This cover closes the inner end of a sealed track drive that works under 15 m of water, and holds the motor shaft's rear bearing and its encoder. The housing is 128 mm across with a 110 mm bore; its end face is the datum. Six M4 threads lie on a 119 mm circle, and a 16 mm cable hole in the wall, midway between two of them, begins 9 mm inside. The bearing, 28 mm outside and 7 mm wide, lies 8 to 15 mm inside and is pushed inward by a wave washer 1.4 mm high. The shaft's magnet faces the cover 7 mm inside. The encoder, 23 mm across and 4.8 mm high, needs 1.2 mm of gap to it, and its lead must get out to the cable hole. The other drive's housing ends 30 mm away, with the same need for space. The drive slides out to the rear once its track and sprocket are off and it is unbolted. The cover must come off in the field. Twenty a year.

Bearing, encoder and seal all have to be true to one axis, so the cover is turned from 304, with the cross features drilled and slotted afterwards.

A flange 7 mm thick and a spigot 8 mm long close the bore. The spigot stops 1 mm short of the cable hole. It carries a 2.5 mm O-ring in a groove of 106 mm, squeezed to 2 mm. The screws lie outside the seal.

A 40 mm hub reaches 15 mm inside and holds the bearing in a seat 8.4 mm deep, which is 7 mm of bearing plus 1.4 mm of washer. Behind it a 23.5 mm pocket ends 1 mm inside the datum: 7 − 1.2 − 4.8. A 6 mm slot through the hub's wall lets the lead out.

At 15 m, water presses on the cover with 0.15 MPa × 9500 mm² = 1.4 kN and holds it shut. Two M4 threads between the screw holes let two of the cover's own screws jack it off. The drive has to be slid out to the rear first: the hub must travel 15 mm to leave the housing, and in place only 30 − 7 − 7 − 2.2 = 13.8 mm is free before the cover meets the other one's screw heads, which are 2.2 mm high.

CAD program (build123d, mm):

```python
"""Drive cover. The housing's end face, the datum, lies at z = -141; z points into the housing."""

import math
from functools import cache
from build123d import *

B6902 = (15, 28, 7)
DRIVE_D = 128
DRIVE_L = 141
SPLINE_D = 110
REAR_BEARING_Z = -126
ENCODER_Z = -138
COVER_T = 7
COVER_PCD = 119
COVER_TURN = 30
WAVE_WASHER_HIGH = 1.4
THREAD = {3: (0.5, 3.4, 5.5, 2.5), 4: (0.7, 4.5, 7, 3), 5: (0.8, 5.5, 8, 4), 6: (1, 6.6, 10, 5), 8: (1.25, 9, 13, 6), 10: (1.5, 11, 16, 8), 12: (1.75, 13.5, 18, 10)}
DOWN = (Align.CENTER, Align.CENTER, Align.MAX)


def polar(radius, angle):
    return Vector(radius * math.cos(math.radians(angle)), radius * math.sin(math.radians(angle)))


def ring_of(count, diameter, z=0, start=0):
    return [Pos(polar(diameter / 2, start + 360 * k / count)) * Pos(0, 0, z) for k in range(count)]


def outline(*points, plane=Plane.XY):
    """A sketch through points (x, y) or (x, y, corner radius)."""
    with BuildSketch(plane) as sketch:
        with BuildLine():
            Polyline(*[tuple(p)[:2] for p in points], close=True)
        make_face()
        for p in points:
            if isinstance(p, tuple) and len(p) > 2:
                fillet(sketch.vertices().sort_by_distance(p[:2])[0], p[2])
    return sketch.sketch


def section(*points):
    """Half the section of a turned piece, through points (diameter, z) or (diameter, z, chamfer)."""
    spots, line = [Vector(p[0] / 2, p[1]) for p in points], []
    for k, p in enumerate(points):
        ends = (spots[k - 1], spots[(k + 1) % len(spots)])
        line += [spots[k] + (end - spots[k]).normalized() * p[2] for end in ends] if len(p) > 2 else [spots[k]]
    return outline(*line, plane=Plane.XZ)


def o_groove(diameter, start, end):
    """Section points of the groove for a 2.5 cord in a spigot: 2 deep."""
    return (diameter, start), (round(diameter) - 4, start), (round(diameter) - 4, end), (diameter, end)


def drilled(d, depth):
    Cylinder(d / 2, depth, align=DOWN, mode=Mode.SUBTRACT)


def cleared(d, depth):
    drilled(THREAD[d][1], depth)


@cache
def make_drive_cover():
    _, bearing, width = B6902
    spigot, floor = SPLINE_D - 0.1, REAR_BEARING_Z - width - WAVE_WASHER_HIGH  # the rear bearing floats on a wave washer
    with BuildPart() as cover:
        revolve(section((0, -DRIVE_L - COVER_T), (DRIVE_D, -DRIVE_L - COVER_T, 1), (DRIVE_D, -DRIVE_L), (spigot, -DRIVE_L), *o_groove(spigot, 2 - DRIVE_L, 5.4 - DRIVE_L), (spigot, 8 - DRIVE_L, 0.8), (40, 8 - DRIVE_L), (40, REAR_BEARING_Z, 0.5),
                        (bearing, REAR_BEARING_Z, 0.5), (bearing, floor), (23.5, floor), (23.5, ENCODER_Z - 2), (0, ENCODER_Z - 2)), Axis.Z)
        with Locations(*ring_of(6, COVER_PCD, -DRIVE_L, COVER_TURN)):
            cleared(4, COVER_T)
        with Locations(*ring_of(2, COVER_PCD, -DRIVE_L)):
            drilled(4, COVER_T)  # M4: two of its screws jack the cover off
        with BuildSketch(Plane.XY.offset(REAR_BEARING_Z)):  # way for the encoder's lead
            with Locations((18, 0)):
                SlotCenterToCenter(20, 6)
        extrude(amount=ENCODER_Z - 1 - REAR_BEARING_Z, mode=Mode.SUBTRACT)
    return cover.part


result = make_drive_cover()
```
